An oil pump's piston is pushed up by a spring, and this part keeps it in the cylinder and guides its stem. Datum: pump axis, z up from the underside of the cylinder's flange; mm.

- Cylinder mouth: ø14.5, with its floor at z 1.2. Above, a 45-degree catch slopes in from ø14.5 at z 2.0 to ø13.8 at z 2.4. Below the floor the bore is ø7.1.
- Stem: ø5, acetal, with a stroke of 4.2. A bead on it, ø5.24 at z 9.5 with the pump at rest, must pass through this part at assembly.
- The piston's shoulder, ø6.6, must stop at z −1.8, under 14 N from the spring.
- A head on the stem comes down towards z 2.4; stay below that.
- It goes in from above, after the piston, without tools or glue.
- Splashed with oil, washed at 60 °C, 20,000 strokes.
- 200,000 a year.

Stop, guide and lid fit in one flanged bush. The flange is 14.4 mm across and 1 mm thick. Its top edge has a 0.31 mm chamfer that bears on the catch's slope, and it lies 0.2 mm above the cup's floor, so with the pump at rest the spring holds it up against the catch without rattle.

A spigot reaches down the bore to z −1.8 with 0.06 mm of play a side. The catch's slope centres the bush at rest, and during a stroke the flange keeps it within 0.05 mm a side in the cup. The spigot's end is the piston's stop: the ring between the 5.4 mm hole and the 6.6 mm shoulder has about 11 mm², so 14 N presses with little over 1 MPa.

The stem runs with 0.15 to 0.2 mm a side over a length of 4.2 mm. The hole's narrow end, ø5.3, passes the stem's bead with 0.03 mm a side. PP against the acetal stem avoids two like plastics rubbing. The hole widens downward and the spigot narrows downward, so a two-plate mould parted on the flange releases both.

CAD program (OpenSCAD, mm):

```openscad
// Retainer.

$fn = 96;

WALL = 2;
DRAFT = 0.6;
PLAY = 0.2;
SLOPE = tan(DRAFT);
SHOULDER = 135;
NECK_H = 10;
GASKET_T = 2;
GASKET_SQUEEZE = 0.4;
BOTTLE_H = SHOULDER + NECK_H;
HEAD_Z = 136;
ROOF = BOTTLE_H - HEAD_Z + GASKET_T - GASKET_SQUEEZE;
DECK = ROOF + WALL;
PIVOT_X = -7;
LEVER_Z = 31;
LEVER_SWING = 10;
PAD_R = 5;
PUMP_X = 17;
PUMP_Z = DECK + 2;
CATCH = 0.31;
PUMP_BORE_R = 3.5;
FLANGE_T = 1.2;
RETAINER_R = 7.2;
STEM_R = 2.5;
STEM_HEAD_TOP = 17;
PISTON_TOP = -1.8;
PISTON_FACE = -6.4;
RING_Z = (PISTON_TOP + PISTON_FACE) / 2;
REACH = PUMP_X - PIVOT_X;
PAD_X = REACH - 0.3;
PAD_Z = PUMP_Z + STEM_HEAD_TOP + PAD_R - LEVER_Z;
STROKE = PAD_X * sin(LEVER_SWING) + PAD_Z * (1 - cos(LEVER_SWING));

// The cylinder's inside radius at a height; it has its size where the piston ring runs.
function pump_bore(z) = PUMP_BORE_R + (z - RING_Z + STROKE / 2) * SLOPE;

// The stem hole's radius at a height; it widens downward.
function stem_bore(z) = STEM_R + 0.15 + (2 * FLANGE_T - z) * SLOPE;

// guides the stem and stops the piston; the spring holds it up against the cylinder's catch
module retainer() {
    under = FLANGE_T + PLAY;
    top = 2 * FLANGE_T;
    rotate_extrude()
        polygon([
            [stem_bore(PISTON_TOP), PISTON_TOP],
            [pump_bore(PISTON_TOP) - 0.06, PISTON_TOP],
            [pump_bore(under) - 0.06, under],
            [RETAINER_R, under],
            [RETAINER_R, top - CATCH],
            [RETAINER_R - CATCH, top],
            [stem_bore(top), top]
        ]);
}

retainer();
```
